Outside its wash chamber, a basket on a rolling carriage is locked against turning by a sprung latch. At the end of the carriage's way a fixed finger must push the latch open. Design the finger.

- Base: a cross beam in the chamber, 60 mm high. Sizes count from its front face and its top.
- The latch has an 8 mm pin, 97 mm above the beam's top, which sinks about 2 mm as it turns. Its free length lies 5 to 25 mm to one side of the machine's middle.
- With the carriage home and the latch unturned, the pin's leading side would be 27 mm in front of the beam. The finger must meet it 10 mm earlier.
- The latch's block passes 116 mm above the beam's top.
- Load: should the latch stick, the operator's whole push, 300 N, or the loaded carriage as it rolls in, 700 kg at 0.3 m/s. Its buffers touch only when it is home, and then give by up to 10 mm.
- Hot alkaline spray, 60 °C.
- One in each machine, 40 a year.

The finger's working face has to stand 27 + 10 = 37 mm in front of the beam, and about 97 mm above it. A single upright plate reaches there, laser-cut from 10 mm stainless 304 and welded to a 5 mm foot of the same steel, which lies on the beam's front over a height of 50 mm. Outline and foot set the face, so it needs no bending or adjusting.

The plate stands 9 to 19 mm from the machine's middle. It therefore meets the pin's free length and stays 4 mm clear of the latch itself. Its top ends at 105 mm, which is 8 mm above the pin's centre and leaves 11 mm under the latch's block. When the finger tips, as below, its front corner rises by 5 mm, and still leaves about 6 mm.

The upper 35 mm is a finger 13 mm wide; below that the plate widens to 32 mm at the beam. If the latch jams, the finger bends where it begins to widen, 27 mm below the pin: 300 × 27 / (10 × 13² / 6) = 29 MPa. A hard push by hand can't bend it.

A rolling carriage could, if the foot were welded to the beam. It brings 700 × 0.3² / 2 = 31.5 J, and has 10 mm from the finger to its buffers: 31.5 / 0.01 = 3150 N on average, or 3150 × 27 / (10 × 13² / 6) = 302 MPa, where 304 yields at about 210 MPa. So two springs hold the foot against the beam, and the finger can tip back about the foot's top edge, 5 mm below the beam's top and 102 mm below the pin.

The springs are of stainless spring steel, 2 × 14 × 50 mm with 10 active coils, 8 N/mm. They sit on two studs 35 mm below that edge, where washers and lock nuts set them to 38 mm, or 96 N each. The finger therefore stands firm up to 2 × 96 × 35 / 102 = 66 N. A free latch needs less than 40 N, so it opens.

If the latch jams, the pin pushes the finger back by 10 mm before the buffers touch, and by up to 10 mm more as they give. That shortens the springs by 20 × 35 / 102 = 7 mm, to 152 N each, and takes only 2 × 152 × 35 / 102 = 104 N at the pin. The buffers stop the carriage, and the finger springs back unbent.

The beam's designer is asked for the two studs, M8 and 60 mm long, welded to the beam's front 40 mm below its top: one 34 mm from the machine's middle on the pin's side, one 6 mm from it on the other.

The model, in CadQuery, has the plate and its foot, without studs, springs and nuts:

```python
"""Index striker, the finger that opens the latch.

x = 0 is the beam's middle, 20 behind its front face, and the front lies toward -x; z = 0 is the beam's top.
y = 0 is the middle of the plate, 14 from the machine's middle.
"""

import cadquery as cq

BEAM_X = (140, 860, 1665)
WASH_X, LOAD_X = 1045, -720  # the basket's axis with the carriage home, and at the other end of its way
TRAVEL = WASH_X - LOAD_X
CARRIAGE_CROSS_X = (-515, -95, 95, 515)
PLATE = 10  # thickness of the finger, and of the latch
INDEX_AT, INDEX_TOE, INDEX_TRIP = cq.Vector(LOAD_X + CARRIAGE_CROSS_X[3] + 40, PLATE / 2, 716), cq.Vector(14, -39), 10  # the latch's pivot, the pin's place from it, and how much earlier the finger meets the pin
PEG_SEAT = 8
FOOT_T, STUD_Y, STUD_Z = 5, 20, -40  # springs on two M8 studs hold the foot against the beam's front

face = INDEX_AT.x + INDEX_TOE.x + PEG_SEAT / 2 + TRAVEL - INDEX_TRIP - BEAM_X[2]
back = -20 - FOOT_T  # the plate stands on the foot
foot = (
    cq.Workplane("YZ", origin=(back, 0, 0))
    .pushPoints([(0, -30)])
    .rect(60, 50)
    .pushPoints([(-STUD_Y, STUD_Z - 1), (STUD_Y, STUD_Z - 1)])
    .slot2D(11, 9, 90)  # longer below the studs, so that the foot can tip
    .extrude(FOOT_T)
)
striker = (
    cq.Workplane("XZ")
    .polyline([(back, -50), (back, 20), (face + 13, 70), (face + 13, 105), (face, 105), (face, 0), (-35, -50)])
    .close()
    .extrude(PLATE / 2, both=True)
    .union(foot)
)

result = striker
```
